- A tall robot carries its load in front. This part balances it from the rear of the load plate.
- Needed: mass times distance behind the base's centre of at least 2.4 kg m.
- Datum: the plate's top at the base's centre; y rearward, x across. The plate is 8 mm steel and can be tapped.
- Room: the column's foot ends at y 170. A cover's inside is at x 291 on either side. Its rear wall slopes from y 311 at 12 mm above the plate to y 270 at 60 mm. Its rear corners slope too, from x + y = 532 to 476 over the same height.
- Two hexagon spacers, 10 mm across flats, stand on the plate at x 95 and -95, y 235.
- Knocks from door sills.
- 100 a year.

The cover leans inward as it rises, so a low, wide plate gets more mass to the rear than a tall block. Steel keeps it low: aluminium of the same outline would need 73 mm, more than there is.

I cut it from 25 mm plate, 550 mm wide, from y 176 to 292. Its rear corners are cut at 45 degrees to follow the cover. It weighs 11.6 kg with its centre at about y 232, which gives 2.7 kg m.

Two 24 mm holes pass the spacers with room for a socket. Two M8 screws at x ±165, y 220 go through into threads in the load plate. Laser cutting gives the outline without a tool, the screw holes are drilled, and powder coating keeps rust away.

CAD program (build123d, mm):

```python
"""Counterweight."""

from typing import NamedTuple
from build123d import *

DOWN = (0, 0, -1)
SIDES = (1, -1)
PITCH = {2: 0.4, 2.5: 0.45, 3: 0.5, 4: 0.7, 5: 0.8, 6: 1, 8: 1.25, 10: 1.5}  # ISO metric coarse
CLEAR = {2: 2.4, 2.5: 2.9, 3: 3.4, 4: 4.5, 5: 5.5, 6: 6.6, 8: 9, 10: 11}  # ISO 273 medium
SUNK_HEAD = 2.24  # ISO 10642 head, in screw diameters


class Drilling(NamedTuple):
    """A drilled hole. depth is that of the thread or of the full diameter."""

    at: tuple
    along: tuple
    d: float
    depth: float
    tap: bool = False
    blind: bool = False
    sink: float = 0
    ream: bool = False

    @property
    def drill_d(self):
        return self.d - PITCH[self.d] if self.tap else self.d - 0.2 if self.ream else self.d

    @property
    def drill_depth(self):
        return self.depth + (2 * PITCH[self.d] if self.tap else 0.6 if self.ream else 0)


def clearance(at, along, m, depth, sunk=False):
    return Drilling(tuple(at), tuple(along), CLEAR[m], depth, sink=SUNK_HEAD * m * sunk)


def spun(points, plane=Plane.XY):
    """The solid that (radius, height) points sweep about a plane's normal."""
    corners = [plane.from_local_coords((r, 0, z)) for r, z in points]
    return Solid.revolve(Face(Wire.make_polygon(corners)), 360, Axis(plane.origin, plane.z_dir))


def outline(corners):
    """A sketch through (x, y) or (x, y, fillet radius) corners."""
    area = sum(a[0] * b[1] - a[1] * b[0] for a, b in zip(corners, [*corners[1:], corners[0]]))
    with BuildSketch(mode=Mode.PRIVATE) as sketch:
        Polygon(*[c[:2] for c in corners][:: 1 if area > 0 else -1], align=None)
        for x, y, radius in (c for c in corners if len(c) > 2):
            fillet(sketch.vertices().sort_by_distance((x, y, 0))[0], radius)
    return sketch.sketch


def both_sides(corners):
    """The corners of a right half, followed by those of the left half."""
    return [*corners, *((-c[0], *c[1:]) for c in corners[::-1] if c[0])]


def pad(sketch, z0, z1, plane=Plane.XY, mode=Mode.ADD):
    """Extrudes a sketch between two heights above a plane."""
    extrude(plane.offset(z0) * sketch, z1 - z0, dir=plane.z_dir, mode=mode)


def drill(holes):
    tools = []
    for hole in holes:
        r, core = hole.d / 2, hole.drill_d / 2
        mouth = [(hole.sink / 2, 0.2), (hole.sink / 2, 0), (r, r - hole.sink / 2)] if hole.sink else [(r, 0.2)]
        floor = [(0, -hole.depth)]
        if hole.blind:
            pilot = [(core, -hole.depth), (core, -hole.drill_depth)] if core < r else []
            floor = [*pilot, (0, -hole.drill_depth - 0.6 * core)]
        tools.append(spun([(0, 0.2), *mouth, (r, -hole.depth), *floor], Plane(hole.at, z_dir=-Vector(hole.along))))
    add(tools, mode=Mode.SUBTRACT)


def discs(d, centres):
    with BuildSketch(mode=Mode.PRIVATE) as sketch:
        with Locations(*centres):
            Circle(d / 2)
    return sketch.sketch


DECK_SCREWS = [(side * 95, y) for y in (-135, 235) for side in SIDES]
BALLAST, BALLAST_THICK = both_sides([(275, 176, 10), (275, 232, 10), (215, 292, 10)]), 25  # 11.6 kg at the rear offset the load in front
BALLAST_BOLTS = [(side * 165, 220) for side in SIDES]


def counterweight_holes():
    return [clearance((x, y, BALLAST_THICK), DOWN, 8, BALLAST_THICK) for x, y in BALLAST_BOLTS]


with BuildPart() as weight:
    pad(outline(BALLAST) - discs(24, DECK_SCREWS[2:]), 0, BALLAST_THICK)
    drill(counterweight_holes())

result = weight.part
```
